Three cross-members carry the battery in a drone's fuselage, and two of them also take the landing legs. We need 450 a year, all alike.

Measure x from the middle and z up from the belly's underside. The side plates' inner faces are at x = ±55, and the belly plate's top is at z = 1.52. The battery's floor rests at z = 18. Its case is 94 mm wide there, with a 2.6 mm radius along the lower edges, widens to 94.9 mm at z = 55, and comes down from above, so it needs leading in.

Each side plate brings an M3 screw at z = 35 and, on the two ribs that take the legs, M4 screws at z = 22 and 48. The M4 screws reach in to x = 48. M4 screws from below at x = ±33 hold the belly plate and, on two of the ribs, the washing kit. Two cable bundles, with plugs 16 × 8.5 mm, their corners rounded to 3 mm, and a 0.6 mm bush round them, pass at x = ±19 under the battery.

In a hard landing each lower M4 pulls outward with 620 N, while the plate pushes inward at z = 53.

The landing couple is 620 N over 31 mm, 19 N m, and it bends the upright beside the battery. There is room for only 7.4 mm of metal there. With a 12.7 mm thick rib and the M4 hole taken out, the section modulus is 79 mm³ and the stress about 245 MPa. 6061-T6 would be close to yield, so the rib is 7075-T6, which has about twice that strength.

The form is a U, laser-cut from plate, with the screw holes drilled and tapped from the edges afterwards. The uprights end at z = 55 with a sloped lead-in, and leave the case 0.25 mm a side just below it. The M4 screws get 7 mm of thread and stop short of the battery.

Two slots, 21 × 11 mm, pass the cables and their plugs. They leave 2.5 mm of metal under the battery and 3 mm below. Inner corners have a 2.5 mm radius.

CAD program (build123d, mm):

```python
"""Floor rib, drawn lying flat: y is the height above the belly's underside, and z runs through the thickness."""

import math
from functools import cache
from build123d import *

SHEET = 1.52
CHASSIS_X = 55
RIB_T = 12.7
RIB_TOP = 55
RIB_SCREW_Z = 35
RIB_CABLE_X = 19
RIB_CABLE_Z = 10
RAIL_SCREW_X = 33
HARNESS_SLOT = (21, 11)
RIB_FILLET = 2.5
LEG_SCREW_ZS = (22, 48)
TUB_WIDTH = 98
TUB_Z = (18, 183)
TUB_DRAFT = 0.7
UP = (Align.CENTER, Align.CENTER, Align.MIN)
X = Vector(1, 0, 0)
Y = Vector(0, 1, 0)
SIDES = (1, -1)


def tan(degrees):
    return math.tan(math.radians(degrees))


def aim(at, way, across=None):
    """A place whose z axis points along way."""
    return Plane(origin=Vector(at), x_dir=across, z_dir=Vector(way)).location


def both_sides(half):
    """A closed outline from its right half."""
    return half + [(-x, y) for x, y in reversed(half) if x]


def boss(at, way, d, length, d_end=None, mode=Mode.ADD):
    """A round boss at a place, or at each of a list of places."""
    with Locations(*[aim(place, way) for place in (at if isinstance(at, list) else [at])]):
        if d_end:
            Cone(d / 2, d_end / 2, length, align=UP, mode=mode)
        else:
            Cylinder(d / 2, length, align=UP, mode=mode)


def bore(at, way, d, depth, d_end=None):
    boss(at, way, d, depth, d_end, Mode.SUBTRACT)


def outline(points, radius=0, grow=0):
    with BuildSketch() as shape:
        turn = sum(a[0] * b[1] - a[1] * b[0] for a, b in zip(points, points[1:] + points[:1]))
        Polygon(*(points if turn > 0 else points[::-1]), align=None)
        if grow:
            offset(amount=grow, kind=Kind.INTERSECTION)
        if radius:
            fillet(shape.vertices(), radius)
    return shape.sketch


def oval(length, width, at=(0, 0), turn=0):
    with BuildSketch() as shape:
        with Locations(at):
            SlotOverall(length, width, rotation=turn)
    return shape.sketch


def prism(plane, sketch, length, taper=0):
    with BuildPart() as solid:
        extrude(plane * sketch, amount=length, dir=plane.z_dir, taper=taper)
    return solid.part


def tub_taper(z):
    return (TUB_Z[1] - z) * tan(TUB_DRAFT)


RIB_WAYS = [(side * RIB_CABLE_X, RIB_CABLE_Z) for side in SIDES]


def rib_outline():
    """A cradle for the battery; its horns lead the tub in."""
    seat = TUB_WIDTH / 2 - tub_taper(RIB_TOP) + 0.2
    half = [(38, SHEET), (CHASSIS_X, 13), (CHASSIS_X, RIB_TOP), (seat + 2, RIB_TOP), (seat, RIB_TOP - 4), (seat, TUB_Z[0])]
    with BuildSketch() as rib:
        add(outline(both_sides(half)))
        fillet(rib.vertices().filter_by_position(Axis.Y, TUB_Z[0], TUB_Z[0]), RIB_FILLET)
        add([oval(*HARNESS_SLOT, at) for at in RIB_WAYS], mode=Mode.SUBTRACT)
    return rib.sketch


@cache
def make_floor_rib():
    with BuildPart() as rib:
        add(prism(Plane.XY, rib_outline(), RIB_T))
        for side in SIDES:
            for z, d in [(z, 4) for z in LEG_SCREW_ZS] + [(RIB_SCREW_Z, 3)]:
                bore((side * CHASSIS_X, z, RIB_T / 2), -X * side, d, 8)
            bore((side * RAIL_SCREW_X, SHEET, RIB_T / 2), Y, 4, TUB_Z[0] - SHEET)
    return rib.part


result = make_floor_rib()
```
